Half of a turning sample tray is a lift-out rack of 54 vials. Its upper part holds the vials upright; you design the floor under them.

Datum: the tray's axis and the top of its carrier plate.
- Vials: 11.6 mm, some 12 mm, 32 mm tall; their caps must stand at 33.5 mm. They stand on radii of 110, 96.3 and 82.6 mm (22, 14 and 18 of them)
- Upper part: its skirt ends at 3 mm, with an outer radius of 118.3 mm; three 6 mm posts end at 1.5 mm, on radius 96.3 at 27.9°, 105° and 156.4° from the cut, each with a core hole for a 2.9 mm screw from below
- Plate: three keys, 6 mm wide, 2.5 mm high, from radius 116.2 to 117.8, at 24.5°, 81.8° and 155.5°; under each post an 8 mm hole, which takes the screw's head
- The other rack starts at the cut, and the tray's centre part reaches out to radius 74.2 mm

Solvents drip on it. A full rack weighs about 0.35 kg. Both halves are alike: 2,000 a year.

With 54 seats in each and 2,000 a year from one shape, moulding is the clear choice. Glass-filled polypropylene resists most laboratory solvents and is stiff. Its fibres make it shrink unevenly, though, so the mould's gates must be placed to keep the half ring flat.

The skirt fixes the thickness at 3 mm and the cap height fixes the seats at 1.5 mm, which leaves 1.5 mm under each vial. Every seat is a funnel, 13.8 mm at its mouth and 11.8 mm at its base. It draws a vial's foot to the middle and releases freely from the mould.

Three 6.2 mm recesses locate the posts, and 3.4 mm holes pass their screws. Notches 6.2 mm wide in the outer edge take the plate's keys with 0.1 mm to spare on each side, so a rack sits at a set angle on either side of the tray. The cut face keeps 0.15 mm back from the centreline and has draft, so that two like halves never bind.

The part in build123d (millimetres):

```python
"""Ring floor. A funnel centres each vial's foot, and a seat each of the ring's posts; its notches take the platter's keys.

The platter is the carrier plate; its top, from which the brief measures, lies at z = 408.5 here.
"""

import math
from build123d import *

Z = Vector(0, 0, 1)
SUB = Mode.SUBTRACT
CLEAR = {2.5: 2.9, 3: 3.4, 4: 4.5, 5: 5.5, 6: 6.6}
VIAL = (11.6, 32)
WALL = 3


def polar(r, angle, centre=(0, 0)):
    return centre[0] + r * math.cos(math.radians(angle)), centre[1] + r * math.sin(math.radians(angle))


def at(point, axis=Z, x=None):
    return Plane(Vector(point), x_dir=x, z_dir=axis).location


TRAY_R = 118
TRAY_TOP = 434
CENTRE_R = 74.2
POCKET_ROWS = ((110, 44), (96.3, 42), (82.6, 36))
FIRST_POCKET = -82.8
POCKETS = [polar(r, FIRST_POCKET + 360 * k / n) for row, (r, n) in enumerate(POCKET_ROWS) for k in range(n) if row != 1 or k % 3 != 1]
CAP_TOP = TRAY_TOP + 8
PLATTER_TOP = 408.5
RACK_CUT, RACK_GAP = 135, 0.3  # the ring is two like racks, parted so far round from the first pocket
RACK_TURNS = [FIRST_POCKET + RACK_CUT + side for side in (0, 180)]
RACK_POCKETS = [p for p in (tuple(Vector(p).rotate(Axis.Z, -RACK_TURNS[0]))[:2] for p in POCKETS) if p[1] > 0]
RACK_KEYS = [360 * k / POCKET_ROWS[0][1] - RACK_CUT for k in (19.5, 26.5, 35.5)]  # between the outer pockets
RACK_POSTS = [360 * k / POCKET_ROWS[1][1] - RACK_CUT for k in (19, 28, 34)]  # in gaps of the middle row
RING_FOOT, VIAL_SEAT, SEAT_FUNNEL, RING_POST_D = PLATTER_TOP + WALL, CAP_TOP - VIAL[1], (11.8, 13.8), 6
RING_POSTS = [polar(POCKET_ROWS[1][0], a) for a in RACK_POSTS]


def on_z(z, points):
    return [(x, y, z) for x, y in points]


def pegs(points, axis, d, length, mode=Mode.ADD):
    """Cylinders that start at the points."""
    with Locations(*[at(p, axis) for p in points]):
        Cylinder(d / 2, length, align=(Align.CENTER, Align.CENTER, Align.MIN), mode=mode)


def cones(points, axis, d0, d1, length, mode=Mode.ADD):
    with Locations(*[at(p, axis) for p in points]):
        Cone(d0 / 2, d1 / 2, length, align=(Align.CENTER, Align.CENTER, Align.MIN), mode=mode)


def pierce(points, axis, d, reach=4):
    """Holes through a wall that lies within reach of the points."""
    pegs([Vector(p) - axis * reach for p in points], axis, d, 2 * reach, SUB)


def prism(plane, points, amount, mode=Mode.ADD, radius=0, taper=0):
    with BuildSketch(plane, mode=Mode.PRIVATE) as outline:
        with BuildLine():
            Polyline(*points, close=True)
        make_face()
        if radius:
            fillet(outline.vertices(), radius)
    extrude(outline.sketch, amount, dir=plane.z_dir, taper=taper, mode=mode)


def turned(profile, mode=Mode.ADD):
    """Revolves (radius, z) points about Z."""
    with BuildSketch(Plane.XZ, mode=Mode.PRIVATE) as half:
        with BuildLine():
            Polyline(*profile, close=True)
        make_face()
    revolve(half.sketch, Axis.Z, mode=mode)


RING_R, RING_SLOPE, RACK_DRAFT = (CENTRE_R + 0.6, TRAY_R), 0.3, 0.55


def rack_side():
    """All that lies on a rack's side of the cut, which has draft."""
    reach = TRAY_R + 12
    with BuildPart() as body:
        prism(Plane.XY.offset(PLATTER_TOP), [(-reach, RACK_GAP / 2), (reach, RACK_GAP / 2), (reach, reach), (-reach, reach)], 30, taper=RACK_DRAFT)
    return body.part


def lathe_shape(*profile):
    with BuildPart() as part:
        turned(profile)
    return part.part


def ring(bore, outside, length, z=0):
    return lathe_shape((bore / 2, z), (outside / 2, z), (outside / 2, z + length), (bore / 2, z + length))


with BuildPart() as part:
    add(ring(2 * RING_R[0], 2 * (RING_R[1] + RING_SLOPE), WALL, PLATTER_TOP))
    add(rack_side(), mode=Mode.INTERSECT)
    cones(on_z(VIAL_SEAT, RACK_POCKETS), Z, *SEAT_FUNNEL, RING_FOOT - VIAL_SEAT, SUB)
    pegs(on_z(VIAL_SEAT, RING_POSTS), Z, RING_POST_D + 0.2, WALL, SUB)
    pierce(on_z(VIAL_SEAT, RING_POSTS), Z, CLEAR[3])
    with Locations(*[Location((*polar(TRAY_R + 0.4, a), VIAL_SEAT), (0, 0, a)) for a in RACK_KEYS]):
        Box(5, 6.2, 2 * WALL, mode=SUB)

result = part.part
```
